Background: a robot's leg has a frame plate facing the body, with a gear round its wheel axis. Cover the plate from the wheel axis to near the tip. Heights are from the plate's face toward the body; y runs from the wheel axis to the tip.

- Plate edge: radius 97 mm round the axis, then tapering beside the belt. M4 threads, 5 mm deep, at x ±38, y 152 and x ±90, y 18.
- Gear and flange: 164 mm across, 25 mm high, or 29 mm over the screw heads.
- Clamp screws near y 210 stand 4.75 mm high.
- The wheel's flange ring, 202 mm across, turns 7 mm below the plate's face.
- The belt's outside runs at radius 103.75 mm.
- A round tip cap, radius 57 mm, 4 mm high, centred at y 324, moves up to 6 mm outward. Its neck, 82 mm wide and 1 mm high, reaches back to y 247.
- A fixed plate stands 33 mm above. The cover must come off with the leg on the robot.
- Hand knocks only; eight a year.

A cover that closed round the gear could not come off past the fixed plate. So this piece stops 0.4 mm short of the wheel axis and leaves the heel to a separate cover: it lifts off the frame, then slides out toward the tip.

A half-round opening of 85 mm radius clears the gear by 3 mm. Round it the cover rises to 14 mm; elsewhere its face is 8 mm high with 5.5 mm free inside, enough for the clamp screws. The skirt reaches 6 mm below the plate's face, 1 mm short of the turning flange ring. At 100.5 mm radius the cover stays inside the belt.

The tip end is scooped to a 66 mm radius, which leaves 2 mm to the tip cap. Four sunk bosses with 3 mm floors take M4 x 8 screws.

At eight a year a mould makes no sense. PA12 is sintered with mostly 2.5 mm walls, then filled and painted.

CAD program (CadQuery, mm):

```python
"""Inner cover. z runs toward the body from the leg's middle plane; the frame plate's face lies at z = 40."""

import math
import cadquery as cq

LEG_SPAN = 324              # wheel axis to tip axis
BELT_PITCH, CORD_RISE = 10, 0.925           # T10 to ISO 17396: pitch, and the cords' height over the land between the teeth
WHEEL_TEETH = 62
WHEEL_R, TIP_R = BELT_PITCH * WHEEL_TEETH / (2 * math.pi) - CORD_RISE, 55.25            # where the belt's land lies
CLEARANCE = {3: 3.4, 4: 4.5, 5: 5.5, 6: 6.6, 8: 9.0}


def pair(x, y):
    return [(-x, y), (x, y)]


def polar(r, angle):
    return r * math.cos(math.radians(angle)), r * math.sin(math.radians(angle))


WALL = 2.5
TAPER = math.degrees(math.asin((WHEEL_R - TIP_R) / LEG_SPAN))
FRAME_IN = 35
FRAME_T = 5
FRAME_OUT = FRAME_IN + FRAME_T
COVER_R, COVER_INSET, COVER_FACE, COVER_EDGE, COVER_END, COVER_SCOOP = 100, 9, 48, 5, 286, (331, 66)
COVER_BLEND = 60                                                            # between the disc and the taper
INNER_SKIRT = 34
RING_FACE_S = 54
RING_OPEN = 85
COVER_BOLTS, BOSS_FLOOR, POCKET_D = pair(38, 152) + pair(42, -82), 3, 8.5
SPLIT_BOLTS = pair(90, 18)                                                  # beside the inner cover's split
NECK_TOP = 41
SEAM = 0.8


def strand(inset, along):
    """A point beside the belt's straight run: inset from its inner face, along it from the wheel."""
    (x0, y0), (x1, y1) = polar(WHEEL_R - inset, TAPER), polar(along, 90 + TAPER)
    return x0 + x1, y0 + y1


def rod(d, z0, z1, points=((0, 0),)):
    return cq.Workplane("XY", origin=(0, 0, z0)).pushPoints(points).circle(d / 2).extrude(z1 - z0)


def block(x0, x1, y0, y1, z0, z1):
    return cq.Workplane("XY", origin=(x0, y0, z0)).box(x1 - x0, y1 - y0, z1 - z0, centered=False)


def leg_outline(radius, inset, end, z, blend):
    """A disc round the wheel and a taper beside the belt."""
    reach = WHEEL_R - inset
    along = math.sqrt((radius + blend) ** 2 - (reach + blend) ** 2)
    end_x = (reach - end * math.sin(math.radians(TAPER))) / math.cos(math.radians(TAPER))
    side_x, side_y = strand(inset, along)                                   # where the blend meets the taper
    disc_x, disc_y = (c * radius / (radius + blend) for c in strand(inset - blend, along))      # and the disc
    return (
        cq.Workplane("XY", origin=(0, 0, z))
        .moveTo(end_x, end)
        .lineTo(side_x, side_y)
        .tangentArcPoint((disc_x, disc_y), relative=False)
        .threePointArc((0, -radius), (-disc_x, disc_y))
        .tangentArcPoint((-side_x, side_y), relative=False)
        .lineTo(-end_x, end)
        .close()
    )


def leg_cover(skirt, bolts):
    scoop_at = [(0, COVER_SCOOP[0])]
    body = (
        leg_outline(COVER_R, COVER_INSET, LEG_SPAN, skirt, COVER_BLEND)
        .extrude(COVER_FACE - skirt)
        .faces(">Z").edges("not >Y").fillet(COVER_EDGE)
    )
    ring = rod(2 * COVER_R + 1, skirt, RING_FACE_S).faces(">Z").edges().fillet(COVER_EDGE - 1)
    neck = leg_outline(COVER_R - WALL, COVER_INSET + WALL, LEG_SPAN, skirt, COVER_BLEND + WALL).extrude(NECK_TOP + 1 - skirt)
    hollow = (
        leg_outline(COVER_R - WALL - 1, COVER_INSET + WALL + 1, COVER_END - 3, skirt, COVER_BLEND + WALL + 1)
        .extrude(COVER_FACE - WALL - skirt)
        .cut(rod(2 * (COVER_SCOOP[1] + WALL), skirt, COVER_FACE, scoop_at))
    )
    return (
        body.union(ring)
        .cut(rod(2 * COVER_SCOOP[1], skirt, COVER_FACE, scoop_at))
        .cut(block(-COVER_R, COVER_R, COVER_END, LEG_SPAN, skirt, COVER_FACE))
        .cut(neck)
        .cut(hollow)
        .union(rod(POCKET_D + 4, FRAME_OUT, COVER_FACE - 2, bolts))
        .cut(rod(POCKET_D, FRAME_OUT + BOSS_FLOOR, RING_FACE_S, bolts))
        .cut(rod(CLEARANCE[4], FRAME_OUT, COVER_FACE, bolts))
        .cut(rod(2 * RING_OPEN, skirt, RING_FACE_S))
    )


y0 = SEAM / 2
y1 = LEG_SPAN

result = leg_cover(INNER_SKIRT, COVER_BOLTS + SPLIT_BOLTS).intersect(
    block(-2 * COVER_R, 2 * COVER_R, y0, y1, 0, 2 * RING_FACE_S)
)
```
